A tilting camera frame is driven at one side by a servo. At the other side it needs a plain pivot, fixed to the servo's back. Distances run outward from that back face, in mm.

- Servo: M4 thread on the tilt axis, 7 deep.
- Frame: an acetal bush, bore 7.9 once pressed in, from 12.4 to 18.9; its outer flange is 15 across.
- The frame swings through 90°, without lubrication.
- Play on the diameter 0.03 to 0.1. The frame must not slide off, nor be pinched if its folded sides are up to 0.5 out of place.
- Nothing may stand farther out than 26.
- Knock: 30 N across the pivot.
- Fitted last, from outside, with a plain screwdriver. Ten a year.

A smooth steel journal in acetal runs dry, so I turn the pin from stainless 303, which cuts well and doesn't rust. The journal is 7.85 mm, which gives 0.05 mm of play.

It is 19.71 mm long, 0.8 mm more than the distance to the bush's outer face. The pin therefore tightens against the servo and not against the frame, and the folded sides may be 0.5 mm out. A head 10.5 mm wide and 3 mm high keeps the frame on. It ends at 22.7 mm and has a 1.2 mm screwdriver slot.

The M4 thread is 6 mm long, with a 3 mm relief at its root so that the shoulder seats fully. That shoulder matters. The knock acts about 15.7 mm out and gives 470 N mm. If the 3 mm neck carried it alone, the stress would be 470 / 2.65 = 177 MPa. With the shoulder seated, about 130 N of screw tension holds it. The swinging frame rubs on the pin and could work it loose, so the M4 thread is fitted with thread lock.

The part in OpenSCAD (millimetres):

```openscad
// Idler pin.

$fn = 96;

eps = 0.01;
LEAD_IN = 0.5;
SERVO_DEPTH = 35.5;
BRIDGE_T = 2.66;
BRIDGE_IN = 32.5;
BRIDGE_OUT = BRIDGE_IN + BRIDGE_T;
BUSH_GRIP = 0.1;
BUSH_BORE = 8;
BUSH_FLANGE_T = 1.5;
IDLER_D = BUSH_BORE - BUSH_GRIP - 0.05;
IDLER_M = 4;
IDLER_THREAD = 6;
IDLER_HEAD_D = 10.5;
IDLER_HEAD_H = 3;
IDLER_RELIEF_D = 3;
IDLER_RELIEF_W = 1.3;
IDLER_SLOT_W = 1.2;
IDLER_SLOT_DEPTH = 1.5;
IDLER_END_PLAY = 0.8;
IDLER_L = BRIDGE_OUT + BUSH_FLANGE_T + IDLER_END_PLAY - SERVO_DEPTH / 2;

top = IDLER_L + IDLER_HEAD_H;

// The pin from its tip to the head's chamfer, as (radius, z); its shoulder seats on the servo at z = 0.
module idler_profile() {
    m = IDLER_M / 2;
    r = IDLER_D / 2;
    head = IDLER_HEAD_D / 2;
    relief = IDLER_RELIEF_D / 2;
    polygon([
        [0, -IDLER_THREAD],
        [m - LEAD_IN, -IDLER_THREAD],
        [m, LEAD_IN - IDLER_THREAD],
        [m, -IDLER_RELIEF_W],  // thread relief
        [relief, -IDLER_RELIEF_W],
        [relief, 0],
        [r - 0.2, 0],
        [r, 0.2],
        [r, IDLER_L],
        [head, IDLER_L],
        [head, top - LEAD_IN],
        [head - LEAD_IN, top],
        [0, top]
    ]);
}

module pin() {
    difference() {
        rotate_extrude() idler_profile();
        // screwdriver slot
        translate([-IDLER_HEAD_D / 2 - eps, -IDLER_SLOT_W / 2, top - IDLER_SLOT_DEPTH])
            cube([IDLER_HEAD_D + 2 * eps, IDLER_SLOT_W, IDLER_SLOT_DEPTH + eps]);
    }
}

pin();
```
